Body of a push-on gripper for a teaching robot; 100 a year. Datum: tool axis, mounting face z 0.

- Toy-brick pins at (±4, ±4): 4.9 mm, 7.8 mm long, half-collar 6.2 x 0.8 mm, lip 5.5 mm beyond 6.2 mm; spacing scatters ±0.07 mm.
- Contact block: 8 x 2.6 mm at y −9.3, bonded at z 3. Three cores run to the servo's lower end.
- Servo: output axis at x −3, y 0; case 12 mm wide, y −6 to 17, z 8.5 to 31.5. Ears rest at z 26, 2.2 mm screws at y −8.5 and 19.5.
- Lid: 26 x 73 mm at z 36, centred on x −3; screws at y ±33.5. Two 3.7 mm pegs at (6.2, −27.5) and (−12.2, 27.5).
- Racks under the lid move within x −13.4 to 7.4, y ±29.
- Loads: 1.06 N m about the axis, 0.16 N m tilt.

The racks set the inside: a room of 22.4 x 59 mm clears them by 0.8 mm at the sides and 0.5 mm at the ends. Its corners are rounded to 1 mm, which leaves the square corner of a fully open rack 0.46 mm. Rounded to 2 mm, they would leave it only 0.08 mm, and the lid can shift by 0.15 mm on its pegs. The lid's pegs locate in two of its corners. Round it stands a body of 26 x 76 mm, 36 mm high, with slightly wider end pads, each with a groove.

I print it in PA12 and paint it. The pin holes are milled afterwards from one set-up. One hole locates, a slot across from it clocks, and two wider holes only hold, so the pins' scatter cannot jam the tool.

The floor is about 8 mm thick under the servo, which gives the pins their depth. A post under each ear takes a screw. A groove in the floor leads the cores out beside the servo. The lid's long screws enter from the mounting side, in deep counterbores. A hollow box of 49 x 27 mm stands out on the +x side, and a shallow thumb hollow lies opposite. The hollow is 0.8 mm deep, which leaves 1 mm of wall beside the cores' groove. At 1.2 mm deep it would leave only 0.6 mm, too thin for printed PA12 under a thumb.

The part in CadQuery (millimetres):

```python
"""Gripper housing."""

import cadquery as cq

WALL = 2
PLAY = 0.3
SMALL_SERVO, SMALL_TOP = (12, 23, 23, 6), -10  # width, length, height, axis to the near end; the top of its case
EAR_PITCH = 28
EAR_T = 1.5
EAR_DROP = 4
CONTACT = (8, 2.6, 3)
CONTACT_Y = -9.3
CONTACT_PITCH = 2.54
BRICK_PITCH, BRICK_D, BRICK_L = 8, 4.9, 7.8  # toy-brick pin holes
BRICK_COLLAR, BRICK_COLLAR_L, BRICK_LIP, BRICK_STEP, BRICK_RAMP = 6.2, 0.8, 5.5, 6.2, 0.8
BRICK_ROOM = 0.2  # a tool's slot is so much longer than its pin, and its two holding holes so much wider
BOSS_D = 7
GRIP_W = 28
GRIP_L = 76
GRIP_H = 36
GRIP_X = -3
GRIP_CORNER = 3
GRIP_PAD_L, GRIP_PAD_Y, GRIP_GROOVE = 20, 28.3, (14, 2)
GRIP_BOX = (43, 49, 6, 33)  # reach, length, back and front of the side box
GRIP_ROOM = (22.4, 59)
GRIP_SERVO_TOP = 31.5
GRIP_SCREW_Y = 33.5
CLEAR = {1.6: 1.8, 2: 2.2, 2.2: 2.5, 2.5: 2.7, 2.9: 3.2, 3: 3.4, 4: 4.5}
PILOT, HEAD_ROOM = {1.6: 1.25, 2: 1.55, 2.2: 1.7, 2.9: 2.25}, {1.6: 3.4, 2: 4.2, 2.2: 4.8, 2.5: 5, 2.9: 6}


def block(x0, x1, y0, y1, z0, z1):
    return cq.Workplane("XY").box(x1 - x0, y1 - y0, z1 - z0, centered=False).translate((x0, y0, z0))


def slab(w, d, r, z0, z1, x=0, y=0, top=0, bottom=0):
    """A plate with round corners, and with rounded upper and lower edges if asked."""
    plate = cq.Workplane("XY").box(w, d, z1 - z0, centered=(True, True, False)).edges("|Z").fillet(r)
    if top:
        plate = plate.faces(">Z").edges().fillet(top)
    if bottom:
        plate = plate.faces("<Z").edges().fillet(bottom)
    return plate.translate((x, y, z0))


def drill(body, points, d, z0, z1):
    return body.cut(cq.Workplane("XY", origin=(0, 0, z0)).pushPoints(points).circle(d / 2).extrude(z1 - z0))


def contact_seat(body, floor, way_out):
    """A pocket from the tool face to the floor on which a contact block is bonded, and a slot on for its cores."""
    for w, d, z0, z1 in (
        ((CONTACT[0] + PLAY) / 2, (CONTACT[1] + PLAY) / 2, 0, floor),
        (CONTACT_PITCH + 0.7, 0.8, floor, way_out),
    ):
        body = body.cut(block(-w, w, CONTACT_Y - d, CONTACT_Y + d, z0, z1))
    return body


def brick_holes(body, points, room=0.0):
    """Holes for toy-brick pins, with room for half the collar and an undercut for the lip. A wider hole's step lies deeper, where the lip's ramp meets it."""
    step = BRICK_STEP + BRICK_RAMP * room / (BRICK_LIP - BRICK_D)
    body = drill(body, points, BRICK_D + room, 0, BRICK_L)
    body = drill(body, points, BRICK_COLLAR + PLAY, 0, BRICK_COLLAR_L)
    return drill(body, points, BRICK_LIP + PLAY, step, step + 3)


def tool_holes(body):
    """One pin locates a tool, the pin across from it clocks it in a slot, and the other two only hold it on."""
    body = brick_holes(body, [TOOL_PILOT, TOOL_SLOT])
    body = brick_holes(body, TOOL_HOLDS, BRICK_ROOM)
    slot = (
        cq.Workplane("XY")
        .pushPoints([TOOL_SLOT])
        .slot2D(BRICK_D + BRICK_ROOM, BRICK_D, TOOL_SLOT_ANGLE)
        .extrude(BRICK_L)
    )
    return body.cut(slot)


EAR_HOLES = [(0, SMALL_SERVO[1] / 2 - SMALL_SERVO[3] + way * EAR_PITCH / 2) for way in (-1, 1)]  # about the servo's own axis
BRICK_HOLES = [(x * BRICK_PITCH / 2, y * BRICK_PITCH / 2) for x in (-1, 1) for y in (-1, 1)]
TOOL_PILOT, TOOL_HOLDS, TOOL_SLOT, TOOL_SLOT_ANGLE = BRICK_HOLES[0], BRICK_HOLES[1:3], BRICK_HOLES[3], 45  # the slot points at the pilot hole
GRIP_SEATS = [(GRIP_X, -GRIP_SCREW_Y), (GRIP_X, GRIP_SCREW_Y)]
GRIP_EAR_SEATS = [(GRIP_X + x, y) for x, y in EAR_HOLES]
CONTACT_FLOOR = CONTACT[2]  # in a tool


def make_gripper_housing():
    reach, length, back, front = GRIP_BOX
    width, long, high, near = SMALL_SERVO
    side, floor = GRIP_X - GRIP_W / 2, GRIP_SERVO_TOP - high
    body = slab(GRIP_W - 2, GRIP_L, GRIP_CORNER, 0, GRIP_H, GRIP_X, bottom=2)
    for way in (-1, 1):  # end pads
        body = body.union(slab(GRIP_W, GRIP_PAD_L, GRIP_CORNER, 0, GRIP_H - 1, GRIP_X, way * GRIP_PAD_Y, bottom=2.5))
    body = body.union(slab(reach, length, 2, back, front, reach / 2, top=1.2, bottom=1.2))  # side box
    # Thumb hollow; it leaves a wall of 1 beside the cores' groove
    body = body.cut(cq.Workplane("YZ", origin=(side, 0, -14)).circle(46 / 2).extrude(1.8))
    body = body.cut(  # a groove in each pad
        cq.Workplane("XY", origin=(side, 0, GRIP_H - 4.5))
        .rarray(1, 2 * GRIP_PAD_Y - 2.6, 1, 2)
        .box(2, *GRIP_GROOVE)
    )

    # Rooms, their corners tight enough to clear an open rack's, and a post under each ear of the servo
    body = body.cut(slab(*GRIP_ROOM, 1, floor, GRIP_H, GRIP_X))
    body = body.cut(slab(reach - 2 * WALL, length - 2 * WALL, 1, back + WALL, front - WALL, reach / 2))
    for way in (-1, 1):
        body = body.cut(slab(GRIP_ROOM[0], 11, 1, WALL, GRIP_H, GRIP_X, way * (GRIP_ROOM[1] - 11) / 2))
    posts = (
        cq.Workplane("XY", origin=(0, 0, WALL))
        .pushPoints(GRIP_EAR_SEATS)
        .rect(width, BOSS_D)
        .extrude(GRIP_SERVO_TOP - EAR_DROP - EAR_T - WALL)
    )
    body = body.union(posts)
    body = body.cut(slab(width + 1, long + PLAY, 0.5, floor - PLAY, GRIP_H, GRIP_X, long / 2 - near))
    ear_top = GRIP_SERVO_TOP - EAR_DROP
    body = drill(body, GRIP_EAR_SEATS, PILOT[2.2], ear_top - 8, ear_top)

    body = tool_holes(body)
    body = contact_seat(body, CONTACT_FLOOR, floor)
    body = body.cut(block(GRIP_X - GRIP_ROOM[0] / 2, CONTACT_PITCH + 0.7, CONTACT_Y - 0.8, CONTACT_Y + 0.8, floor - 2, floor + 4))  # the cores leave the post sideways
    body = body.cut(block(GRIP_X - GRIP_ROOM[0] / 2, GRIP_X - width / 2, CONTACT_Y, long - near, floor - 2, floor))  # and lie along the servo

    # Screws go in from below
    body = drill(body, GRIP_SEATS, CLEAR[2.2], GRIP_H - 10, GRIP_H + 2)
    return drill(body, GRIP_SEATS, HEAD_ROOM[2.2], -10, GRIP_H - 10)


result = make_gripper_housing()
```
